Between the neck of a welding torch and its contact tip sits a small holder, which also carries the insulated gas nozzle. Levels are in mm from the end of the neck, toward the arc.

- Neck: copper tube, 14 outside and 7 inside, to be silver brazed over its last 10.
- Contact tip: M6 thread 8 long, shoulder at 46.
- Nozzle insulator: bore 17.1 behind level 2, then an M12 × 1 thread from 2 to 20. It screws on from the front and seats at 2.
- The nozzle round it is 17 inside from level 22 to 44. Gas must come out into that space evenly.
- A wire liner of 3.8 runs up the middle to level 38.
- 250 A at 60 % duty; hot, with spatter.
- 1,500 a year.

All the features lie on one axis, so this is a bar-turned part. Brass C360 cuts cleanly, brazes well and carries the current over so short a length.

The rear is a 17 mm collar with a 14.1 mm socket, 10 mm deep, for the neck. Its front face at level 2 is the insulator's seat. A 10.4 mm undercut follows, so that the M12 × 1 thread can be cut right up to that seat. In front, the stem narrows to 10 mm and leaves a 3.5 mm gas space inside the nozzle.

The 5 mm bore is also the tap drill for M6. Round the liner it leaves 8 mm² for gas. Two 2.5 mm cross-drillings, at levels 26 and 32 and square to each other, make four outlets of 20 mm² together. About 46 mm² of metal remain at each level, or 5.4 A/mm² at 250 A.

The liner is why there are two drillings. It has 1.2 mm of play in the bore, and where it lies against one outlet it all but shuts it. With a single drilling, most of the gas would then leave on one side, through 5 mm². With two, the other three outlets stay open, with 15 mm² together. Where the liner lies between two outlets, it narrows each of them to about 2 mm², and about 14 mm² stay open in all. So the outlets never throttle the gas, and it comes out on at least three sides wherever the liner lies, though more of it on the side away from the liner.

The part in CadQuery (millimetres):

```python
"""Tip holder."""

import cadquery as cq

NECK_D = 14
EDGE = 0.3
TOP = 46
BORE_D = 5  # also the tap drill of the tip's thread
TIP_THREAD_D, TIP_THREAD_DEPTH = 6, 10
GAS_HOLES, GAS_HOLE_D = (26, 32), 2.5


def turned(d, bottom, top):
    return cq.Workplane("XY", origin=(0, 0, bottom)).circle(d / 2).extrude(top - bottom)


# outside
holder = (
    turned(17, -10, 2).faces(">Z").edges().chamfer(EDGE)
    .union(turned(10.4, 2, 4.5))
    .union(turned(12, 4.5, 18).edges("%CIRCLE").chamfer(EDGE))
    .union(turned(10, 18, TOP).faces(">Z").edges().chamfer(EDGE))
)

# inside
holder = holder.cut(turned(NECK_D + 0.1, -10, 0)).cut(turned(BORE_D, 0, TOP))
holder = holder.faces("<Z").edges().chamfer(EDGE)
holder = holder.edges(cq.selectors.BoxSelector((-3, -3, -1), (3, 3, 1), boundingbox=True)).chamfer(EDGE)
holder = holder.cut(turned(TIP_THREAD_D, TOP - TIP_THREAD_DEPTH, TOP))

for level, plane in zip(GAS_HOLES, ("YZ", "XZ")):  # square to each other, since the loose liner can all but shut one outlet
    holder = holder.cut(
        cq.Workplane(plane, origin=(0, 0, level)).circle(GAS_HOLE_D / 2).extrude(15, both=True)
    )

result = holder
```
